A cleaning brush on an underwater vehicle must give way by 20 mm while it is being driven. Design the piece that guides its plastic disc, drives it and stops it at the outer end.

Heights count from the plate that it stands on. A 19.9 mm spigot stands 2 mm proud there, and four M6 threads lie on a 17 mm radius, at 0°, 90°, 180° and 270°. Four springs, 26 mm across, stand on a 42 mm radius at 45° between them. Together they press the disc outward with 120 N at rest and 280 N at full travel. The disc's boss is 23 mm thick. Its outer face rests 43 mm up and travels down from there. Nothing may stand higher than 54 mm, where a flat wall lies once the brush has been lowered for worn bristles. The bristles leave a 150 mm circle free.

The working torque is 11 N m and the stall torque 36 N m. Friction must not lock the disc. Silt and salt water get in. Ten a year.

The risk is that torque jams the slide. Friction falls as the driving faces move outward, but the springs are in the way. So a 46 mm square guides the disc between them, and two opposite corners run out into keys 16 mm wide, which reach 54 mm between the springs.

The keys' flats run from 28 to 47 mm, so once bedded in they bear at about 38 mm. At 11 N m that is 289 N in all, or about 58 N of drag at a friction of 0.2, and the springs' 120 N still push the disc out. At stall each key takes 36 / 0.038 / 2 = 474 N over about 19 × 23 mm, about 1.1 MPa, which is little for the plastic. The drag is then 189 N, so in the outer 9 mm of its travel the disc can hang until the torque falls.

A collar of 110 × 70 × 8 mm, 43 mm up, catches the disc. The top is at 51 mm. Four counterbores sink the screw heads in the collar, and a 20 mm bore centres the hub on the spigot.

The square, keys, collar and bore are milled from 6061 in one clamping, so they share one axis. It is anodised.

The part in CadQuery (millimetres):

```python
"""Brush hub. Its square guides the disc, its keys drive it, and its collar stops it. The plate that it stands on lies at z = 303."""

import math
import cadquery as cq

CLEAR = {3: 3.4, 4: 4.5, 5: 5.5, 6: 6.6, 8: 9, 10: 11, 12: 13, 20: 22}  # clearance holes
SEAT = {5: 9.5, 6: 11.5, 8: 15, 12: 20}  # counterbores for socket heads
OUTPUT_END = 300
OUTPUT_SCREW_R = 17
OUTPUT_PILOT = (20, 5)
BRUSH_SQUARE = 46
BRUSH_COLLAR = (70, 8)
SPRING_PLATE = (110, 3)
SQUARE_CORNER_R, KEY_W, KEY_REACH, KEYWAY_REACH, KEY_TIP_R = 9, 16, 54, 55, 7  # the keys bear the torque far out, so that the disc slides while it is driven
BRUSH_SPRING = dict(wire=2, outer=26, active_coils=5, free_length=55, fitted_length=40)
SPRING_FLOOR = 3
SPRING_Z = OUTPUT_END + SPRING_PLATE[1]
DISC_END = SPRING_Z + BRUSH_SPRING["fitted_length"] + SPRING_FLOOR


def drive_square(z, length, reach):
    """Two of its corners run out into keys, between the springs."""
    corner, side = BRUSH_SQUARE / 2 * math.sqrt(2), KEY_W / 2
    right = [(0, -corner), (corner - side, -side), (reach, -side), (reach, side), (corner - side, side), (0, corner)]
    left = [(-x, y) for x, y in reversed(right) if x]
    return (
        cq.Workplane("XY", origin=(0, 0, z))
        .polyline(right + left)
        .close()
        .extrude(length)
        .edges("|Z exc (>X or <X)")
        .fillet(SQUARE_CORNER_R)
        .edges("|Z and (>X or <X)")
        .fillet(KEY_TIP_R)
    )


width, t = BRUSH_COLLAR
collar = cq.Workplane("XY", origin=(0, 0, DISC_END)).slot2D(2 * KEYWAY_REACH, width).extrude(t)

result = (
    drive_square(SPRING_Z, DISC_END - SPRING_Z, KEY_REACH)
    .union(collar)
    .faces("<Z")
    .workplane(origin=(0, 0, SPRING_Z))
    .hole(OUTPUT_PILOT[0], OUTPUT_PILOT[1])
    .faces(">Z")
    .workplane(origin=(0, 0, DISC_END + t))
    .polarArray(OUTPUT_SCREW_R, 0, 360, 4)
    .cboreHole(CLEAR[6], SEAT[6], t)
)
```
